Two meshing gears run in grease in a shallow recess on the left of a robot's wrist, and we need something to close it. Take the first gear's axis as datum, with the joint face at height 0. The second axis is 110 mm forward.

The recess is an egg shape, radius 78 round the first axis and 61 round the second. Its rim reaches radius 94 and 72. There are seven M5 threads, 12 deep: five at radius 86 from the first axis, at 0°, ±52° and ±104° from straight back, and two at radius 66.5 from the second, at ±125°.

The gears stay below the face, but their end screws, with 20 mm washers under them, stand 5 mm above it. The cover carries no load beyond knocks, and is wiped down in a clean room. Two hundred a year.

Nothing loads this cover, but it rides at the end of the arm, so I make it light: a sand casting in aluminium A356, painted white.

The outline follows the rim's egg shape. An 8 mm flange takes seven M5 × 16 screws, which leaves 8 mm of thread in the housing. Inside the screws the cover rises to 20 mm as a low dome with drafted sides and an 8 mm rounded edge, which wipes clean.

The room inside is 13 mm deep, so the 5 mm screw heads pass with 8 mm to spare. That leaves 7 mm of metal over the top.

Only the joint face is machined. It carries 3 mm of stock and is milled flat in one pass, so that a film of liquid gasket can seal the grease. The seven 5.5 mm holes are drilled from that face.

CAD program (build123d, mm):

```python
"""Wrist cover.

The first gear's axis is the x axis, and forward is -y. The joint face, on the housing's cheek, lies at x = 114, and the cover rises from it toward +x.
"""

import math
from collections import namedtuple
from build123d import *

STOCK = 3  # on cast faces that are machined
BREAK = 0.5  # chamfer on a machined edge that a hand meets
PITCH = {3: 0.5, 4: 0.7, 5: 0.8, 6: 1, 8: 1.25, 10: 1.5, 12: 1.75, 16: 2, 20: 2.5}
CLEAR = {3: 3.4, 4: 4.5, 5: 5.5, 6: 6.6, 8: 9, 10: 11, 12: 13.5, 16: 17.5, 20: 22}
TAP_DRILL = {3: 2.5, 4: 3.3, 5: 4.2, 6: 5, 8: 6.8, 10: 8.5, 12: 10.2, 16: 14, 20: 17.5}
WAYS = {"+X": (1, 0, 0), "-X": (-1, 0, 0), "+Y": (0, 1, 0), "-Y": (0, -1, 0), "+Z": (0, 0, 1), "-Z": (0, 0, -1)}
Bore = namedtuple("Bore", "at d high rough lead", defaults=(0, 0))  # rough: the cored hole
Boss = namedtuple("Boss", "at d high outer lead", defaults=(0,))  # outer: cleared to there
Pad = namedtuple("Pad", "at wide long high")
Back = namedtuple("Back", "at d outer high")  # the far side of a flange, faced from d outward by a disc cutter
Rim = namedtuple("Rim", "at d inside straight", defaults=(False, None))  # a round edge that is broken; straight: the sides between its four corners
Border = namedtuple("Border", "at corners thick", defaults=(0,))  # straight edges that are broken, with the metal to their right; thick: so are those that far below
Holes = namedtuple("Holes", "at spots d deep kind seat edge fine", defaults=("drilled", None, 0, 0))  # seat: diameter, height; edge: the chamfer of the mouth; fine: a fine thread's pitch


def on(way, x=0, y=0, z=0):
    """The plane through x, y, z that looks that way."""
    return Plane((x, y, z), x_dir=(0, 1, 0) if "X" in way else (1, 0, 0), z_dir=WAYS[way])


def polar(radius, angle):
    return radius * math.cos(math.radians(angle)), radius * math.sin(math.radians(angle))


def clearance(at, spots, size, deep, seat=None, edge=0):
    return Holes(at, spots, CLEAR[size], deep, "drilled", seat, edge)


def pitch_of(holes):
    return holes.fine or PITCH[holes.d]


def tap_drill(holes):
    return holes.d - holes.fine if holes.fine else TAP_DRILL[holes.d]


def outline(points, at=Plane.XY):
    """A face through (u, v) corners; (u, v, radius) rounds that corner, and a negative radius bevels it."""
    with BuildSketch() as sketch:
        Polygon(*[p[:2] for p in points], align=None)
        for p in points:
            if len(p) > 2:
                (fillet if p[2] > 0 else chamfer)(sketch.vertices().sort_by_distance((p[0], p[1], 0))[0], abs(p[2]))
    return sketch.face().moved(Location(at))


def box_corners(u0, u1, v0, v1, radius=0):
    return [(u, v, radius) if radius else (u, v) for u, v in ((u0, v0), (u1, v0), (u1, v1), (u0, v1))]


def prism(points, at, long, edge=0, taper=0):
    """An outline extruded along its plane's z; edge rounds both ends, taper drafts its sides."""
    with BuildPart() as piece:
        face = outline(points, at)
        face = face if face.normal_at().dot(at.z_dir) > 0 else -face
        extrude(face, long)
        if taper:
            draft([side for side in piece.faces() if abs(side.normal_at().dot(at.z_dir)) < 0.1], at, taper)
        if edge:
            ends = piece.faces().filter_by(at)
            fillet([e for f in ends for e in f.edges()], edge)
    return piece.solid()


def spun(profile, at=Plane.XY):
    """(radius, height) corners revolved about the plane's z."""
    return Solid.revolve(outline(profile, Plane.XZ), 360, Axis.Z).moved(Location(at))


def sleeve(bore, d, z0, z1):
    return [(bore / 2, z0), (d / 2, z0), (d / 2, z1), (bore / 2, z1)]


def cutter(cut):
    """What a machined feature takes away."""
    if isinstance(cut, Bore):
        r = cut.d / 2
        mouth = [(r, cut.high - cut.lead), (r + cut.lead, cut.high)] if cut.lead else [(r, cut.high)]
        return [spun([(0, 0), (r, 0), *mouth, (0, cut.high)], cut.at)]
    if isinstance(cut, Boss):
        r = cut.d / 2
        tip = [(r - cut.lead, cut.high), (r, cut.high - cut.lead)] if cut.lead else [(r, cut.high)]
        return [spun([(r, 0), (cut.outer / 2, 0), (cut.outer / 2, cut.high), *tip], cut.at)]
    if isinstance(cut, Back):
        return [spun(sleeve(cut.d, cut.outer, -cut.high, 0), cut.at)]
    if isinstance(cut, Pad):
        return [prism(box_corners(-cut.wide / 2, cut.wide / 2, -cut.long / 2, cut.long / 2, 10), cut.at, cut.high)]
    wedge = [(-2 * BREAK, BREAK), (BREAK, BREAK), (BREAK, -2 * BREAK)]
    if isinstance(cut, Border):
        ends = [cut.at.from_local_coords(at) for at in cut.corners]
        wedges = [wedge, [(u, -cut.thick - z) for u, z in wedge]] if cut.thick else [wedge]
        return [prism(corners, Plane(a, x_dir=cut.at.z_dir.cross(b - a), z_dir=b - a), (b - a).length) for corners in wedges for a, b in zip(ends, ends[1:])]
    r = cut.d / 2
    if isinstance(cut, Rim) and cut.straight:
        a, b = (side / 2 + r + BREAK for side in cut.straight)
        band = box_corners(-a, a, -b, b, r + BREAK), cut.at.offset(-2 * BREAK), 3 * BREAK
        return [prism(*band) - prism(*band, taper=45)]
    if isinstance(cut, Rim):
        return [spun([(r - u if cut.inside else r + u, z) for u, z in wedge], cut.at)]
    top = [(r, -cut.edge), (r + cut.edge, 0)] if cut.edge else [(r, 0)]
    top += [(cut.seat[0] / 2, 0), (cut.seat[0] / 2, cut.seat[1]), (0, cut.seat[1])] if cut.seat else [(0, 0)]
    foot = [(0, -cut.deep), (r, -cut.deep)]
    if cut.kind == "tapped":
        core, floor = tap_drill(cut) / 2, -cut.deep - 2 * pitch_of(cut)
        foot = [(0, floor), (core, floor), (core, -cut.deep), (r, -cut.deep)]
    hole = spun(foot + top)
    return [hole.moved(Location(cut.at) * Pos(u, v)) for u, v in cut.spots]


def machine(cuts):
    """Takes the machined features out of the part that is being built."""
    if cuts:
        add([room for cut in cuts for room in cutter(cut)], mode=Mode.SUBTRACT)


Gear = namedtuple("Gear", "module teeth")
CHEEK_GEAR = Gear(2, 55)


def centres(gear, pinion):
    return gear.module * (gear.teeth + pinion.teeth) / 2


CROSS_OUT = centres(CHEEK_GEAR, CHEEK_GEAR)
CHEEK_RIM = 114
EGG = (94, 72)
COVER_SPOTS = [polar(86, angle) for angle in (0, 52, 104, -52, -104)] + [(u - CROSS_OUT, v) for u, v in (polar(66.5, -125), polar(66.5, 125))]
CHEEK_FACE = on("+X", CHEEK_RIM)


def egg(radii, at, apart=CROSS_OUT):
    """The outline round the two gears in the cheek."""
    lean = math.degrees(math.asin((radii[0] - radii[1]) / apart))
    big, small = [[(u + x, side * v) for side in (1, -1) for u, v in [polar(r, 90 + lean)]] for r, x in zip(radii, (0, -apart))]
    with BuildSketch() as sketch:
        with BuildLine():
            ThreePointArc(big[0], (radii[0], 0), big[1])
            Line(big[1], small[1])
            ThreePointArc(small[1], (-apart - radii[1], 0), small[0])
            Line(small[0], big[0])
        make_face()
    face = sketch.face()
    return (face if face.normal_at().Z > 0 else -face).moved(Location(at))


COVER_RIM, COVER_HIGH, COVER_ROOM = 8, 20, (72, 55)
COVER_BOLT_FACE = on("+X", CHEEK_RIM + COVER_RIM)
COVER_CUTS = [Pad(on("-X", CHEEK_RIM, -44), 296, 204, STOCK + 1), clearance(on("-X", CHEEK_RIM), [(u, -v) for u, v in COVER_SPOTS], 5, COVER_RIM)]


def cover_room():
    with BuildPart() as room:
        extrude(egg(COVER_ROOM, CHEEK_FACE.offset(-STOCK)), COVER_HIGH - 4, taper=15)
    return room.part


def cover_casting():
    with BuildPart() as cover:
        extrude(egg(EGG, CHEEK_FACE.offset(-STOCK)), COVER_RIM + STOCK, taper=3)
        extrude(egg((79, 61), COVER_BOLT_FACE), COVER_HIGH - COVER_RIM, taper=12)
        fillet(cover.faces().sort_by(Axis.X)[-1].edges(), 8)
        add(cover_room(), mode=Mode.SUBTRACT)
    return cover.part


with BuildPart() as cover:
    add(cover_casting())
    machine(COVER_CUTS)

result = cover.part
```
